At each corner of the rover a steering servo hangs shaft down from a wooden arm. This plate holds it from below; a second plate closes it from above.

Datum: the servo's middle, x outboard. The case, 24 x 16 mm, passes down through the plate. The ears, 40 x 16 mm, rest on it. Studs of 4.8 mm diameter, 1.7 mm long, point down from the ears at 32 x 8 mm centres. The arm is 3 mm board at x -30, 21 mm long, with two 4 mm tabs reaching down at y ±5. M3 screws at x 22.5 and -34.8 tie both plates together, their 2.4 mm heads underneath.

The wheel pushes up with 3 N at x 5.5, and steering twists the servo with up to 49 N mm. The fork's screw heads sweep 7.4 mm below the ears' underside. Quantity: 8,000 a year.

Height is short: below the ears there are 7.4 mm for plate, screw head and clearance. A 3 mm plate and a 2.4 mm head leave 2.0 mm. I cut it by laser from 3 mm MDF.

The studs would hold the ears off a plain plate. The opening for the case (24.3 x 16.3 mm) is therefore joined by a second one of 37.4 x 13.4 mm that clears all four. The ears then rest on a ledge 1.3 mm wide round that opening.

Two slots of 3.3 x 4.3 mm take the arm's tabs. They stop the servo from turning: 49 N mm over tabs 10 mm apart is 4.9 N on each.

The plate is 21 mm wide, like the arm, and swells to 23 mm beside the case, where the opening would otherwise leave thin rails. They are 3.35 mm. The ends stand 3.8 mm past the screws' centres and are rounded.

The model, in build123d:

```python
"""Lower clamp."""

import math
from build123d import *

THICK = 3
M3_HOLE = 3.2
SLOT_PLAY = 0.3
SERVO_W = 16
CASE_L = 24
BRICK = 8
STUD_D = 4.8
ARM_OFF, CLAMP_SCREWS, CLAMP_EDGE = -30, (22.5, -34.8), 3.8
CLAMP_Y, CLAMP_END_Y, CLAMP_BELLY = 11.5, 10.5, 34
ARM_TAB, ARM_TAB_Y = 4, 5


def span(x0, x1, y0, y1, r=0):
    """A rectangle between its four edges."""
    with BuildSketch(mode=Mode.PRIVATE) as s:
        with Locations(((x0 + x1) / 2, (y0 + y1) / 2)):
            RectangleRounded(abs(x1 - x0), abs(y1 - y0), r) if r else Rectangle(abs(x1 - x0), abs(y1 - y0))
    return s.sketch


def corners(sketch, *spots):
    """The sketch's corners at these spots."""
    return [min(sketch.vertices(), key=lambda v: math.dist((v.X, v.Y), spot)) for spot in spots]


def both(*spots):
    """These spots, and their mirror images across the x axis."""
    return [(x, side * y) for x, y in spots for side in (-1, 1)]


thickness = THICK
studs = True

outer, inner = CLAMP_SCREWS[0] + CLAMP_EDGE, CLAMP_SCREWS[1] - CLAMP_EDGE
with BuildPart() as p:
    with BuildSketch() as s:
        add(span(inner, outer, -CLAMP_END_Y, CLAMP_END_Y))
        fillet(corners(s, *both((outer, CLAMP_END_Y))), 8)
        fillet(corners(s, *both((inner, CLAMP_END_Y))), 5)
        RectangleRounded(CLAMP_BELLY, 2 * CLAMP_Y, 2)
        Rectangle(CASE_L + SLOT_PLAY, SERVO_W + SLOT_PLAY, mode=Mode.SUBTRACT)
        if studs:  # room for the servo's studs
            RectangleRounded(4 * BRICK + STUD_D + 2 * SLOT_PLAY, BRICK + STUD_D + 2 * SLOT_PLAY, STUD_D / 2, mode=Mode.SUBTRACT)
        with Locations(*both((ARM_OFF, ARM_TAB_Y))):
            Rectangle(THICK + SLOT_PLAY, ARM_TAB + SLOT_PLAY, mode=Mode.SUBTRACT)
        with Locations(*[(x, 0) for x in CLAMP_SCREWS]):
            Circle(M3_HOLE / 2, mode=Mode.SUBTRACT)
    extrude(amount=thickness)

result = p.part
```
